- Keeps the filter lid of a pool cleaner shut; one wet finger opens it from behind.
- Datum: the pivot's axis at mid-width, in mm.
- Lid: two pins, 3 across, stand out 3.2 from lugs whose outer faces are at ±18. The lid's opening is 92 wide, its top rounded at 15.6 about the pivot. The lid's rear face lies about 12 behind the pivot, curved at about 390.
- Body: an upright wall 1 ahead, its top 4.2 below the pivot, with two windows 6.9 high and 30.4 to 35.6 from the middle. Their upper edges, 11.1 below the pivot, are the catch. Behind the wall is a finger recess, down to 23.5 below and 91 wide at the wall's top.
- Spring: 6 across, seated on the lid 8 ahead and 7.5 above; 6 N at 16.5 long.
- Stop ribs on the lid, 9 ahead and 3 above, 16.5 to 23 out, must hold the latch while the lid is open.
- The recess must be closed to the pump's suction.
- Swing 14°; sun and pool water. 30,000 a year.

I make the latch one broad ASA flap that carries on the lid's rear face, 2.6 mm thick and 91 mm wide, so it is easily found.

Two hooks reach 2 mm into the wall's windows. They lie almost under the pivot: a pull on the lid acts only about 2 mm from the axis. The spring's moment, 6 × 7.5 = 45 N mm, holds some 22 N of pull even without friction. The lower edge is notched in the middle, 49 mm wide and up to 8.5 mm below the pivot. Only there does a finger fit, with 15 mm over the recess's floor against 8 mm beside the notch; it needs about 5 N to start the latch.

A swing of 14° moves the hooks by 2.8 mm, enough to free them. Their undersides slope, so the lid snaps shut.

Two cheeks carry the pivot holes and run forward as tails. On the stop ribs these keep the spring loaded while the lid is open, and the hooks then meet the catch in the right place. A shelf above the hooks, 89 mm long, divides the recess from the suction; at 87 mm it would leave 2 mm open at each end. The body's windows go right through the wall and leave some 25 mm² open round each hook, so I ask the body's designer to make them blind pockets, 2.5 mm deep with 1.5 mm of wall ahead of them. Until that is done, the recess isn't closed to the suction; then only the latch's play is left, 0.5 mm at the wall and 1 mm at the ends. A peg centres the spring.

CAD program (FreeCAD, mm):

```python
"""Latch, in the robot's coordinates: +x ahead, +y to the left, z up. The pivot's axis, the brief's datum, lies at x = -160, z = 179.5."""

import math
import FreeCAD as App
import Part
from FreeCAD import Vector

TAIL_X, TAIL_R = -171.4, 390
LATCH_AT = (-160, 179.5)
LATCH_R = 15.4
LATCH_HALF = 45.7
CATCH_X, CATCH_Z, CATCH_TOP, CATCH_Y, LATCH_LUG_Y, LATCH_SPRING_Z, LATCH_SPRING_X = -159, 168, 175.3, (31, 35), 18, 187, (-168.5, -152)
LATCH_STOP = (-151, 182.5)  # x and z at which the latch's tails meet the lid's stop ribs, so that the spring stays loaded while the lid is open
SKIN = 2.6  # wall of lid and latch
DRAFT = 0.7


def peg(at, way, d, length, draft=0.0):
    """A boss, stud or hole of diameter d at its foot, which narrows along way by draft."""
    if not draft:
        return Part.makeCylinder(d / 2, length, Vector(*at), way)
    return Part.makeCone(d / 2, d / 2 - length * math.tan(math.radians(draft)), length, Vector(*at), way)


def prism(points, way):
    """A closed outline, drawn out along way."""
    return Part.Face(Part.makePolygon(points + points[:1])).extrude(way)


def across(points, y0, y1):
    """A side view (x, z), drawn out from y0 to y1."""
    return prism([Vector(x, y0, z) for x, z in points], Vector(0, y1 - y0, 0))


def along(points, x0, x1):
    """An end view (y, z), drawn out from x0 to x1."""
    return prism([Vector(x0, y, z) for y, z in points], Vector(x1 - x0, 0, 0))


def pad(x0, x1, y0, y1, z0, z1, draft=DRAFT):
    """A block that is y0 to y1 wide at x0 and narrows toward x1 by draft."""
    d = abs(x1 - x0) * math.tan(math.radians(draft))
    return prism([Vector(x0, y0, z0), Vector(x1, y0 + d, z0), Vector(x1, y1 - d, z0), Vector(x0, y1, z0)], Vector(0, 0, z1 - z0))


def both(*solids):
    """These and their mirror images on the other side of the robot."""
    return [*solids, *(solid.mirror(Vector(0, 0, 0), LEFT) for solid in solids)]


UP = Vector(0, 0, 1)
LEFT = Vector(0, 1, 0)
AHEAD = Vector(1, 0, 0)


def tail(inset=0.0):
    """What lies ahead of the arched rear face of lid and latch."""
    return peg((TAIL_X + TAIL_R, 0, 150), UP, 2 * (TAIL_R + 1.6 - inset), 100, 2.3)


def latch_outline(lean=2.5):
    """The latch as seen from behind, rounded at the top about its pivot."""
    x, z = LATCH_AT
    sides = along([(-LATCH_HALF, 195), (lean - LATCH_HALF, 164), (LATCH_HALF - lean, 164), (LATCH_HALF, 195)], -180, x + 4)
    block = Part.makeBox(x + 4 + 180, 120, z + 4 - 150, Vector(-180, -60, 150))
    return sides.common(peg((x, -60, z), LEFT, 2 * LATCH_R, 120).fuse(block))


(x, z), (stop_x, stop_z) = LATCH_AT, LATCH_STOP
latch = tail().common(latch_outline()).cut(tail(SKIN))
latch = latch.cut(along([(-28, 163), (-24.5, 171), (24.5, 171), (28, 163)], -180, -160))

# ahead of the flap: cheeks with their tails, hooks, the spring's peg, and a shelf that shuts the finger recess off from the pump's suction
cheek = across([(-175, CATCH_TOP - 1), (CATCH_X - 0.8, CATCH_TOP - 1), (CATCH_X - 0.8, z - 3.3), (x + 3.4, z - 1.3), (stop_x + 1, z - 0.3), (stop_x + 1, stop_z - 0.04), (stop_x - 2, stop_z + 0.02),
                (x, z + 4.3), (-175, z + 4.5)], 0, 50)
hook = across([(-175, CATCH_Z - 3.6), (CATCH_X - 0.8, CATCH_Z - 3.4), (CATCH_X + 2, CATCH_Z - 0.6), (CATCH_X + 2, CATCH_Z), (CATCH_X - 0.03, CATCH_Z), (CATCH_X - 0.03, CATCH_TOP - 1.5), (-175, CATCH_TOP - 1.2)], 0, 50)
shelf = across([(-175, CATCH_TOP - 2.3), (CATCH_X - 0.5, CATCH_TOP - 2), (CATCH_X - 0.5, CATCH_TOP - 0.4), (-175, CATCH_TOP - 0.1)], -50, 50)
drafted = [pad(-171, stop_x + 2, y0, y1, 150, 200) for y0, y1 in ((LATCH_LUG_Y + 0.3, LATCH_LUG_Y + 3.3), CATCH_Y, (-44.6, 44.6))]  # the shelf ends 1 short of the recess's sides
parts = [*both(cheek.common(drafted[0]), hook.common(drafted[1])), shelf.common(drafted[2])]
latch = latch.multiFuse([part.common(tail(SKIN / 2)) for part in parts]).removeSplitter()
latch = latch.multiFuse([peg((TAIL_X + 1.5, 0, LATCH_SPRING_Z), AHEAD, 6, LATCH_SPRING_X[0] - TAIL_X - 1.5),
                         peg((TAIL_X + 1.5, 0, LATCH_SPRING_Z), AHEAD, 3.4, 5, 3)]).removeSplitter()
for hole in both(peg((x, LATCH_LUG_Y, z), LEFT, 3.2, 4)):
    latch = latch.cut(hole)

result = latch.removeSplitter()
Part.show(result)
```
